This part ties one end of a toothed belt to the back of a vertical robot arm. Datum: the arm's flat back, at the middle of the gripped belt; x across, z up, y off the arm.

The belt is HTD 5M, 32 wide, centred on x = 0. Its teeth point at the arm and their root line lies at y = 20. A clamp plate with four 5.5 holes on 50 x 28, centred on the belt, presses on its back. The arm's back covers x = -91 to -11 and has four M6 threads at x = -69 and -45, z = -48 and 12. At the upper end an M6 screw at x = 0, y = 10 pulls upward to tension the belt; allow 4 mm of adjustment each way. The same part serves both ends.

Belt pull reaches 1,950 N: 900 of tension and 1,044 of drive. We need 600 a year.

The belt runs beside the arm, 57 mm from the middle of the arm's screws, so 1,950 N also twists the anchor with 111 N m. That settles the shape: a head 118 x 45 under the belt, and a tail 56 wide that runs down to z = -60 to reach the lower pair of threads. With the screws 60 apart in height, the twist loads each with about 860 N. The pull itself adds 490 N to each, so the two nearer the belt carry about 1,140 N. The slots run along the pull, so at the lower end friction alone holds it. At a friction of 0.15 that takes 7.6 kN of clamping force per screw; an M6 screw of class 8.8 on a washer, tightened to 10 N m, gives about 9 kN. That holds, with little to spare, so the torque matters.

It is milled from 6061-T6 in two set-ups and anodised. The 20 mm thickness puts the belt at its line and leaves room for the tension thread, 21 deep in the top edge.

Nine cross grooves, 2.2 deep at 5 pitch, take the belt's teeth, so the clamp only has to keep them seated. The clamp's four M5 threads go right through. The arm's screws pass slots 7 x 14, which give an M6 screw 4 mm each way.

The model, in CadQuery:

```python
"""Belt anchor. Grooved for nine belt teeth; its slots let the upper one tension the belt

Drawn in the robot's coordinates: the brief's datum lies at x = -59, y = 520, z = 0, and the axes point the same way.
"""

import math
import cadquery as cq

PITCH = {6: 1}
CORE = {6: 5}
ARM_AT = (-110, 490)
ARM_D = 60
ARM_Z = (-210, 1480)
ARM_BACK = ARM_AT[1] + ARM_D / 2
ARM_TOP_T = 8
BELT_PITCH = 5
BELT_W = 32
BELT_TOOTH = 2
BELT_X = -59
ANCHOR_T, ANCHOR_H, ANCHOR_X, ANCHORS_Z = 20, 9 * BELT_PITCH, (-140, -22), (-145, 1445)
ANCHOR_TAIL, ANCHOR_TRAVEL = (-84, -60), 4
BELT_Y = ARM_BACK + ANCHOR_T

(left, right), (heel, tail), half = ANCHOR_X, ANCHOR_TAIL, ANCHOR_H / 2

ANCHOR_SCREW_D = 6
ANCHOR_SCREWS = [(x, z) for x in (-128, -104) for z in (-48, 12)]
CLAMP_SCREW_D = 5
CLAMP_SCREWS = [(BELT_X + x, z) for x in (-25, 25) for z in (-14, 14)]
TENSION_SCREW_D, TENSION_SCREW_L = 6, 35
tension_grip = ARM_Z[1] + ARM_TOP_T - ANCHORS_Z[1] - half
tension_depth = math.ceil(TENSION_SCREW_L + ANCHOR_TRAVEL - tension_grip + 2 * PITCH[TENSION_SCREW_D])

belt_side = cq.Workplane("XZ", origin=(0, BELT_Y, 0))  # looks into the anchor, along -y
top = cq.Workplane("XY", origin=(BELT_X, ARM_BACK + ANCHOR_T / 2, half))

anchor = (
    belt_side
    .polyline([(left, tail), (heel, tail), (heel, -half), (right, -half), (right, half), (left, half)])
    .close()
    .extrude(ANCHOR_T)
    .edges("|Y and (<X or >X or <Z)")
    .fillet(3)
    .edges(cq.selectors.NearestToPointSelector((heel, BELT_Y - ANCHOR_T / 2, -half)))
    .fillet(10)
)

# grooves for the belt's teeth
anchor = (
    anchor.copyWorkplane(belt_side)
    .center(BELT_X, 0)
    .rarray(1, BELT_PITCH, 1, 9)
    .slot2D(BELT_W + 5, 3.2)
    .cutBlind(BELT_TOOTH + 0.2)
)

# slots for the anchor's screws
anchor = (
    anchor.copyWorkplane(belt_side)
    .pushPoints(ANCHOR_SCREWS)
    .slot2D(ANCHOR_SCREW_D + 2 * ANCHOR_TRAVEL, 7, 90)
    .cutBlind(ANCHOR_T)
)

# threads for the clamp's screws
anchor = (
    anchor.copyWorkplane(belt_side)
    .pushPoints(CLAMP_SCREWS)
    .circle(CLAMP_SCREW_D / 2)
    .cutBlind(ANCHOR_T)
)

# blind thread for the tension screw, and its core hole
anchor = (
    anchor.copyWorkplane(top)
    .circle(TENSION_SCREW_D / 2)
    .cutBlind(-tension_depth)
    .copyWorkplane(top)
    .circle(CORE[TENSION_SCREW_D] / 2)
    .cutBlind(-(tension_depth + 3 * PITCH[TENSION_SCREW_D]))
)

result = anchor
```
